- Holds the inner ends of a robot's two suspension arms under its base plate, so that each can swing up and down.
- Datum: the plate's underside at the robot's middle; x sideways, y along the way of travel, z down.
- Plate: 5 mm aluminium with M5 threads at (±20, ±9).
- Arms: each turns on an 8 mm pin along y, at x = ±20, z = 44. Each arm is a channel 54 mm wide inside, with a bush flange 1 mm thick on either inner face. Its floor lies at z = 58.
- Swing: 3.5° each way.
- Worst load: each wheel drives or brakes with 107 N along y, 160 mm outside its pin, both at once.
- Indoors, some floor damp.
- One per robot, 40 a year.

One folded U serves both arms and keeps their pins parallel. It is 3 mm S235, laser-cut, folded and zinc plated against damp. The pin holes are drilled and reamed through both ears after folding, because a fold can't place them in line closely enough.

The ears measure 51 mm over their outer faces. Between the bush flanges there is 52 mm, so each side has 0.5 mm of play. The wide stance also takes the wheels' twist: when the robot turns on the spot, both arms load each ear the same way, with 2 × 107 × 160 / 48 = 710 N in the ear's own plane. Edgewise that is only 710 × 41 / 2048 mm³ = 14 MPa.

Sideways bending is the harder case. Both arms can push one ear with 214 N, 41 mm from the bend's middle: 214 × 41 / 96 mm³ = 91 MPa, well below yield.

Each ear is 64 mm long and ends 9 mm past the pins' centres, which leaves 5 mm above the arms' floors. Four 5.5 mm holes take the screws. Folding the second ear needs a gooseneck punch.

The part in CadQuery (millimetres):

```python
"""Pivot bracket."""

import cadquery as cq

PLATE_Z = 100
ARM_T = 4
ARM_W = 62
PIVOT_X, PIVOT_Z, PIN_D, STEEL_T = 20, 56, 8, 3
LUG_W, LUG_END = ARM_W - 2 * ARM_T - 3, 9  # over the pivot bracket's ears, and their end past the pin
PIVOT_SCREWS = [(x, y) for x in (-PIVOT_X, PIVOT_X) for y in (-9, 9)]
CLEAR = {3: 3.4, 4: 4.5, 5: 5.5, 6: 6.6, 8: 9}


def both_hands(points):
    return [(hand * x, y) for x, y in points for hand in (1, -1)]


PINS_AT = both_hands([(PIVOT_X, PLATE_Z - PIVOT_Z)])  # in the pivot bracket, which hangs upside down

end, high = PIVOT_X + LUG_END + 3, PINS_AT[0][1] + LUG_END

# the inside radius of a bend is one thickness
inside = (
    cq.Workplane("XY", origin=(0, 0, STEEL_T))
    .box(2 * end, LUG_W - 2 * STEEL_T, high, centered=(True, True, False))
    .edges("|X and <Z")
    .fillet(STEEL_T)
)
bracket = (
    cq.Workplane("XY")
    .box(2 * end, LUG_W, high, centered=(True, True, False))
    .edges("|X and <Z")
    .fillet(2 * STEEL_T)
    .cut(inside)
    .edges("|Y and >Z")
    .chamfer(6)
)

screws = cq.Workplane("XY").pushPoints(PIVOT_SCREWS).circle(CLEAR[5] / 2).extrude(STEEL_T)
pins = cq.Workplane("XZ").pushPoints(PINS_AT).circle(PIN_D / 2).extrude(ARM_W, both=True)

result = bracket.cut(screws).cut(pins)
```
